Four threaded rods press a transformer's coils between steel channels. This part lies inside a channel, under the nut at one end of a rod.
- Rod: M16, pulled to 40 kN and kept there for decades
- Under the nut is a conical washer of 39
- It lies on the channel's flange, 7 thick and 48 wide inside the web, with the rod's hole in the middle of its width
- The channel is rolled: a radius of up to 8 fills the corner between web and flange
- Two upright ribs stand across the channel, one on each side of the rod, their facing sides 44 apart
- The pull should reach the ribs without bending the flange
- The core hums at 100 Hz, in oil at up to about 100 °C
- 4,800 a year

The flange is the soft spot: a nut would dish its 7 mm between the ribs, and the rod would lose tension. A plate welded onto it, from rib to rib, stiffens it there.

It is therefore 44 long, the full distance between the ribs. With no play there, it goes in first, and the ribs are set against its ends. Its width of 40 seats the whole of the 39 washer and leaves 4 of the flange free on either side. Its edge toward the web stands within the channel's corner radius, though, which at 8 would lift a square edge by 1.1. The edge that meets the flange on that side therefore has a bevel of 5 at 45°. It starts 9 from the web, 1 clear of the radius, so the plate lies flat, provided that it goes in with the bevel in that corner.

I choose S355, 10 thick. The washer comes within 2.5 of the rib on each side, but it is round, and its rim bears on average 9.6 from the ribs. With 20 kN a side, that makes 190 N m across the hole. Plate and flange, even as two loose layers and with the bevel, give way only at about 310 N m. Together with the flange, 17 of steel lies under the nut.

The hole is 18, which lets an M16 rod find its way through both channels. The outline is a plain rectangle with one hole, laser-cut from plate, and the bevel is the only machining after that, which suits 4,800 a year.

The part in OpenSCAD (millimetres):

```openscad
// Tie plate. Under a tie rod's nut, from rib to rib.

$fn = 96;

TIE_PLATE_W = 40;
TIE_PLATE_T = 10;
CLAMP_RIB_T = 6;
TIE_RIB_X = 25;
length = 2 * TIE_RIB_X - CLAMP_RIB_T;
width = TIE_PLATE_W;
height = TIE_PLATE_T;
hole = 18;
bevel = 5;  // clears the channel's corner radius of up to 8
eps = 0.01;

difference() {
    translate([-length / 2, -width / 2, 0])
        cube([length, width, height]);
    translate([0, 0, -eps])
        cylinder(d = hole, h = height + 2 * eps);
    // The flange lies against z = height, and the web is toward -y
    translate([0, -width / 2, height])
        rotate([45, 0, 0])
            cube([length + 2 * eps, bevel * sqrt(2), bevel * sqrt(2)], center = true);
}
```
